- Powered ladder by which a driver climbs from the ground to a mine truck's boarding platform.
- Datum: its pivot, a level 40 mm shaft across the truck, 2,200 mm above the ground with the truck empty and 1,960 mm when laden.
- The platform's floor is 50 mm below the datum. An upright plate stands 142 mm behind it.
- It travels folded upright above the pivot, and swings 165° forward and down. Down, it slopes 15° out at the foot.
- The lugs that carry the shaft leave 580 mm between them.
- The drive gives 900 N m and holds the ladder by its brake.
- Load: one person of 150 kg.
- Mud, stones, work boots.
- 50 a year.

The drive's 900 N m limits the weight, so I make stiles and rungs from one 5 mm S355 sheet, laser cut and folded to a channel 560 mm wide and 160 mm deep. With its treads it weighs about 49 kg. Level, it asks 49 × 9.81 × 0.97 = 466 N m. A person low on the ladder, with his weight 0.5 m out from the pivot, adds about 740 N m to some 100 N m of its own weight: about 840 N m, still within the drive.

It is 2,050 mm long. Swung down, its foot is 1,945 mm below the pivot, just clear of the ground when laden. Only 60 mm reach past the pivot, so that end turns free of the plate behind.

Seven openings of 430 x 210 mm leave steps 270 mm apart. The sheet's bare 5 mm edge is hard underfoot and muddy boots slip off it; it is 15 mm short of the 20 mm tread that a rung needs at least. So each of the seven steps has a 50 x 5 mm S355 flat, 400 mm long, welded along the middle of its underside to the edge, so that it lies level when the ladder is down. Sixteen 10 mm holes in each flat are punched from beneath: their raised rims grip the boot, and mud falls through. The flats add 5 kg. The shaft passes both stiles in 40.3 mm holes and is welded there.

The part in CadQuery (millimetres):

```python
"""Boarding ladder, drawn folded upright, as it travels. The pivot's axis lies at y = 90, z = 60; the sheet with the steps has its front face on y = 0, and +y is toward the truck."""

import math
import cadquery as cq

BOARDING_W = 560
BOARDING_L = 2050
BOARDING_PITCH = 270
BOARDING_SHAFT = 40
WELD_PLAY = 0.3
TREAD_L, TREAD_W, TREAD_T, TREAD_SLOPE = 400, 50, 5, 15  # the slope makes the treads level when the ladder is down
TREAD_HOLES = [(x, y) for x in range(-175, 176, 50) for y in (-15, 15)]  # punched from beneath, so that their raised rims grip
TREAD_HOLE_D = 10


def channel(width, depth, t, length, r=None):
    """A folded U: its web on y = 0, its legs toward +y, z = 0 to length."""
    r = r or 2.5 * t
    inside = (
        cq.Workplane("XY", origin=(0, t, 0))
        .box(width - 2 * t, depth, length, centered=(True, False, False))
        .edges("|Z and <Y")
        .fillet(r)
    )
    return (
        cq.Workplane("XY")
        .box(width, depth, length, centered=(True, False, False))
        .edges("|Z and <Y")
        .fillet(r + t)
        .cut(inside)
    )


def ladder(width, length, pitch, rung, depth, t):
    """Stiles and rungs from one folded sheet."""
    count = int((length - 2 * rung) // pitch)
    gaps = (
        cq.Workplane("XZ")
        .pushPoints([(0, length - rung - (k + 0.5) * pitch) for k in range(count)])
        .rect(width - 130, pitch - rung)
        .extrude(-t)
        .edges("|Y")
        .fillet(12)
    )
    return channel(width, depth, t, length).cut(gaps)


def make_boarding_ladder():
    """The folded sheet, with a flat welded to the edge of each opening on which a boot stands."""
    pivot = (
        cq.Workplane("YZ")
        .center(90, 60)
        .circle((BOARDING_SHAFT + WELD_PLAY) / 2)
        .extrude(BOARDING_W, both=True)
    )
    part = ladder(BOARDING_W, BOARDING_L, BOARDING_PITCH, 60, 160, 5).cut(pivot)
    up = (0, math.sin(math.radians(TREAD_SLOPE)), -math.cos(math.radians(TREAD_SLOPE)))  # when the ladder is down
    for k in range(7):
        edge = BOARDING_L - 90 - k * BOARDING_PITCH
        tread = (
            cq.Workplane(cq.Plane((0, 2.5, edge + 1), (1, 0, 0), up))  # drawn 1 mm into the edge, in place of the weld
            .rect(TREAD_L, TREAD_W)
            .pushPoints(TREAD_HOLES)
            .circle(TREAD_HOLE_D / 2)
            .extrude(TREAD_T)
        )
        part = part.union(tread)
    return part


result = make_boarding_ladder()
```
